The rear end of a tachogenerator must hold four brush guides round a 20 mm commutator, insulate them, and close the housing; 3,000 are needed a year. Measured rearward from the rim of a steel ring, 52 mm outside with a 49 mm register 2.5 mm deep, the guides lie radially at 4 mm, at 45, 135, 225 and 315°, with 6.06 mm knurled seats and 8 mm flanges that have flats 6.1 mm apart, under 13.5 mm caps. A cable grommet needs a 6 mm hole at 0°, two M3 screws at 19 mm radius, at 90 and 270°, with 7 mm washers 0.5 mm thick, clamp through 5 mm sleeves that end at 10 mm or up to 0.1 mm short of it, two 1.5 mm wires must be kept off the 6 mm shaft, and that shaft ends at 29.5 mm with at least 14 mm left free.

It insulates, carries small loads and has much detail, so it is moulded in PBT-GF30 V0. The tool opens straight along the shaft, with 1° draft on all but the lip, the shaft hole and the ends of the wires' lug, which are 3 mm long at most and can go without. The five radial holes and the guides' pockets are cut afterwards: the tool needs no side cores, and the guides' angles come from one machining setup.

The cup is 13.5 mm long, which leaves 16 mm of shaft free, with a 2.5 mm end wall. A 48.8 mm lip centres it in the ring. Lobes stand 1 mm proud at the guides, with pockets 6.2 mm wide that clock the flanges' flats.

The sleeves fit in cups inside, so they set the carrier's angle and take the screws' clamping. The washers reach past the sleeves and hold the carrier; they and the screw heads sink into pockets 3.5 mm deep. A guard wall 3 mm high at 11.2 mm radius keeps the wires from the shaft, and a short lug keeps them in a channel 1.4 mm wide at its floor. Draft widens it to 1.5 mm at the mouth, which hardly grips the outer wire, so both must be bedded there, in epoxy: silicone gives off a vapour that wears brushes fast in a closed housing. The shaft hole is 6.8 mm, a running gap that doesn't seal.

The model, in FreeCAD:

```python
"""Tacho carrier."""

from math import atan2, cos, pi, radians, sin, sqrt, tan
import FreeCAD as App
import Part
from FreeCAD import Vector

MOULD_PLAY = 0.1
LEAD_IN = 0.3
DRAFT = 1
POLES = (45, 135, 225, 315)  # the brush guides
SCREW_ANGLES = (90, 270)  # the M3 screws and their sleeves
KEY_ANGLE = 180  # the middle of the short lug
RING_D = 52
RING_REGISTER_D = 49
CARRIER_L = 13.5
CARRIER_EDGE = 0.5
CARRIER_BORE, CARRIER_END, CARRIER_LIP, CARRIER_PLAY, CARRIER_HOLE = 46, 2.5, 2, 0.2, 6.8
LOBE_Z, LOBE_R, CAP_LOBE_W, CABLE_LOBE_W, LOBE_RIB_W, LOBE_BLEND = 4, 27, 12.5, 9, 3.5, 2
TACHO_SCREW_R = 19
TACHO_POCKET_D, TACHO_POCKET_DEPTH, TACHO_CUP_D, TACHO_CUP_FLOOR = 7.4, 3.5, 10.4, 2.5
POST_D = 5
GUARD_R, GUARD_T, GUARD_H, GUARD_GAP, GUARD_LUG_ARC = 11.2, 1.2, 3, 1.4, 24  # the guard wall, and the lug that keeps the wires behind it
GUIDE_D = 6
GUIDE_FLATS = 6.1
GUIDE_POCKET_L = 11
GUIDE_POCKET_DEPTH = 1
ORIGIN, SHAFT = Vector(0, 0, 0), Vector(0, 0, 1)


def polar(r, angle, z=0):
    return Vector(r * cos(radians(angle)), r * sin(radians(angle)), z)


def radial(r, angle, z):
    """The placement that looks outward at that place, with its x along the shaft."""
    outward = polar(1, angle)
    return App.Placement(polar(r, angle, z), App.Rotation(SHAFT, outward.cross(SHAFT), outward, "ZXY"))


def profile_xz(*points):
    points = [Vector(x, 0, z) for x, z in points]
    return Part.Face(Part.makePolygon(points + points[:1]))


def lobe_outline(width):
    """A round-ended pad that blends into a rib to the carrier's end; both narrow rearward, for draft."""
    slope = tan(radians(DRAFT))
    r, centre = width / 2, Vector(LOBE_Z, 0, 0)
    rib_end = Vector(CARRIER_L, LOBE_RIB_W / 2, 0)
    # the blend's centre, from the pad's centre along and across the rib's side
    along = Vector(cos(radians(DRAFT)), -sin(radians(DRAFT)), 0)
    across = Vector(sin(radians(DRAFT)), cos(radians(DRAFT)), 0)
    h = (rib_end - centre).dot(across) + LOBE_BLEND
    to_blend = across * h + along * sqrt((r + LOBE_BLEND) ** 2 - h ** 2)
    blend = centre + to_blend
    unit = to_blend * (1 / (r + LOBE_BLEND))
    middle = (pi / 2 + atan2(unit.y, unit.x)) / 2
    inward = (unit + across) * -1
    inward.normalize()

    half = [
        Vector(0, r + LOBE_Z * slope, 0),
        Vector(LOBE_Z, r, 0),
        centre + Vector(r * cos(middle), r * sin(middle), 0),
        centre + unit * r,
        blend + inward * LOBE_BLEND,
        blend - across * LOBE_BLEND,
        rib_end,
    ]
    other = [Vector(p.x, -p.y, 0) for p in half]
    edges = [Part.makeLine(half[0], other[0]), Part.makeLine(half[-1], other[-1])]
    for start, pad, pad_mid, joint, blend_mid, rib, end in (half, other):
        edges += [
            Part.makeLine(start, pad),
            Part.Arc(pad, pad_mid, joint).toShape(),
            Part.Arc(joint, blend_mid, rib).toShape(),
            Part.makeLine(rib, end),
        ]
    return Part.Face(Part.Wire(Part.sortEdges(edges)[0]))


def screw_cones(d, start, end):
    """A cone at each screw that widens from start to end, for draft."""
    length = abs(end - start)
    cone = Part.makeCone(d / 2, d / 2 + length * tan(radians(DRAFT)), length, Vector(TACHO_SCREW_R, 0, start), Vector(0, 0, end - start))
    return [cone.rotated(ORIGIN, SHAFT, a) for a in SCREW_ANGLES]


def carrier_moulding():
    """The brush carrier before its five radial holes and the guides' pockets are cut."""
    slope = tan(radians(DRAFT))
    lip, floor, rear_r = (RING_REGISTER_D - CARRIER_PLAY) / 2, CARRIER_L - CARRIER_END, RING_D / 2 - CARRIER_L * slope
    floor_r = CARRIER_BORE / 2 - (floor + CARRIER_LIP) * slope

    envelope = Part.makeCone(LOBE_R + LOBE_Z * slope, LOBE_R - (CARRIER_L - LOBE_Z) * slope, CARRIER_L)
    envelope = envelope.rotated(ORIGIN, SHAFT, KEY_ANGLE)
    lobes = []
    for angle, width in ((0, CABLE_LOBE_W), *[(a, CAP_LOBE_W) for a in POLES]):
        lobe = lobe_outline(width).extrude(Vector(0, 0, LOBE_R))
        lobes.append(lobe.transformed(radial(CARRIER_BORE / 2, angle, 0).toMatrix()).common(envelope))

    body = profile_xz((0, -CARRIER_LIP), (lip - LEAD_IN, -CARRIER_LIP), (lip, LEAD_IN - CARRIER_LIP), (lip, 0), (RING_D / 2, 0),
                      (rear_r, CARRIER_L - CARRIER_EDGE), (rear_r - CARRIER_EDGE, CARRIER_L), (0, CARRIER_L))
    carrier = body.revolve(ORIGIN, SHAFT, 360).fuse(lobes).removeSplitter()

    bore = Part.makeCone(CARRIER_BORE / 2, floor_r, floor + CARRIER_LIP, Vector(0, 0, -CARRIER_LIP))
    bore = bore.makeFillet(1, [e for e in bore.Edges if abs(e.CenterOfMass.z - floor) < 1e-3])
    # its seam lies behind a screw's cup
    carrier = carrier.cut(bore.rotated(ORIGIN, SHAFT, SCREW_ANGLES[0]))

    guards = []
    for r, arc in ((GUARD_R, 360), (GUARD_R + GUARD_T + GUARD_GAP, GUARD_LUG_ARC)):
        wall = profile_xz((r, floor), (r + GUARD_T, floor), (r + GUARD_T - GUARD_H * slope, floor - GUARD_H),
                          (r + GUARD_H * slope, floor - GUARD_H))
        guards.append(wall.rotated(ORIGIN, SHAFT, KEY_ANGLE - arc / 2).revolve(ORIGIN, SHAFT, arc))

    seat = CARRIER_L - TACHO_POCKET_DEPTH
    carrier = carrier.fuse(guards + screw_cones(TACHO_CUP_D, seat - TACHO_CUP_FLOOR, floor + 1)).removeSplitter()
    carrier = carrier.cut(screw_cones(TACHO_POCKET_D, seat, CARRIER_L))
    carrier = carrier.cut(screw_cones(POST_D + MOULD_PLAY, seat, seat - TACHO_CUP_FLOOR))
    return carrier.cut(Part.makeCylinder(CARRIER_HOLE / 2, 2 * CARRIER_L))


def guide_pocket():
    """The slot for a guide's flats, long across the shaft."""
    r = (GUIDE_FLATS + MOULD_PLAY) / 2
    y, z = GUIDE_POCKET_L / 2 - r, -GUIDE_POCKET_DEPTH
    outline = Part.Wire([
        Part.makeLine(Vector(r, -y, z), Vector(r, y, z)),
        Part.Arc(Vector(r, y, z), Vector(0, y + r, z), Vector(-r, y, z)).toShape(),
        Part.makeLine(Vector(-r, y, z), Vector(-r, -y, z)),
        Part.Arc(Vector(-r, -y, z), Vector(0, -y - r, z), Vector(r, -y, z)).toShape(),
    ])
    return Part.Face(outline).extrude(Vector(0, 0, 2 * GUIDE_POCKET_DEPTH))


carrier = carrier_moulding()
hole = Part.makeCylinder(GUIDE_D / 2, 2 * GUIDE_D, Vector(0, 0, -GUIDE_D))
carrier = carrier.cut([hole.transformed(radial(LOBE_R, a, LOBE_Z).toMatrix()) for a in (0, *POLES)])
pocket = guide_pocket()
carrier = carrier.cut([pocket.transformed(radial(LOBE_R, a, LOBE_Z).toMatrix()) for a in POLES])

result = carrier.removeSplitter()
Part.show(result)
```
